Inside the turning column of a wafer robot, a tube of 71 mm bore, a motor hangs on the axis below four M3 standoffs that stand on a 58 mm circle. Needed is the piece between standoffs and motor, 200 a year. The motor is 50 mm across and weighs 0.85 kg with its encoder. It has a 22 mm pilot 2 mm high and four M4 threads, 8 mm deep, on a 36 mm circle, gives up to 0.25 N m, and may be set at any angle. Two 2.5 mm air tubes and two 2 mm leads pass it at 30.5 mm radius, within 10° of the middle between two standoffs.

The motor has to hang true to the axis and leave the lines a way past. A 68 mm disc, milled from 6061 plate, leaves 1.5 mm to the tube all round. At 5 mm thickness an M4 × 12 screw enters the motor by 7 mm, just short of its 8 mm thread. The weight and 0.25 N m hardly load it.

The 22.1 mm bore centres the pilot and is cut in the same set-up as the face that the motor seats on. The motor's four holes lie midway between the standoffs' holes, so its screws' heads, on the plate's upper face, stand well clear of the standoffs. The standoffs' screws go in from the motor's side. At 29 mm radius their 5.5 mm heads clear its case by 1.25 mm. Their 3.4 mm holes leave the plate 0.2 mm of play each way, which the bore can't take up. So these screws are tightened last, once the motor's shaft is set true to the axis.

On one side a notch, 20 mm wide, cuts in to 26 mm from the axis. The tubes pass its floor with 3 mm to spare, and its rounded corners suit a 9 mm cutter.

The part in CadQuery (millimetres):

```python
"""Motor plate."""

import math
import cadquery as cq


def polar(r, angle):
    return (r * math.cos(math.radians(angle)), r * math.sin(math.radians(angle)))


def ring(r, count, start=0):
    return [polar(r, start + 360 * k / count) for k in range(count)]


CLEAR = {2: 2.4, 2.5: 2.9, 3: 3.4, 4: 4.5, 5: 5.5, 6: 6.6}
MOTOR_PILOT = 22
MOTOR_PCD = 36
R_HANGERS = ring(29, 4, 45)
R_PLATE_D = 68
R_PLATE_T = 5

# way for the lines
way = (
    cq.Workplane("XY")
    .box(20, 20, R_PLATE_T, centered=(True, True, False))
    .edges("|Z")
    .fillet(4.5)
    .translate((0, -R_PLATE_D / 2 - 2, 0))
)

# A seat with its lead-in.
plate = (
    cq.Workplane("XY")
    .circle(R_PLATE_D / 2)
    .circle((MOTOR_PILOT + 0.1) / 2)
    .extrude(R_PLATE_T)
    .faces("<Z")
    .edges(cq.selectors.RadiusNthSelector(0))
    .chamfer(0.5)
    .cut(way)
)

plate = (
    plate.copyWorkplane(cq.Workplane("XY", origin=(0, 0, R_PLATE_T)))
    .pushPoints(ring(MOTOR_PCD / 2, 4))
    .hole(CLEAR[4])
    .copyWorkplane(cq.Workplane("XY", origin=(0, 0, R_PLATE_T)))
    .pushPoints(R_HANGERS)
    .hole(CLEAR[3])
)

result = plate
```
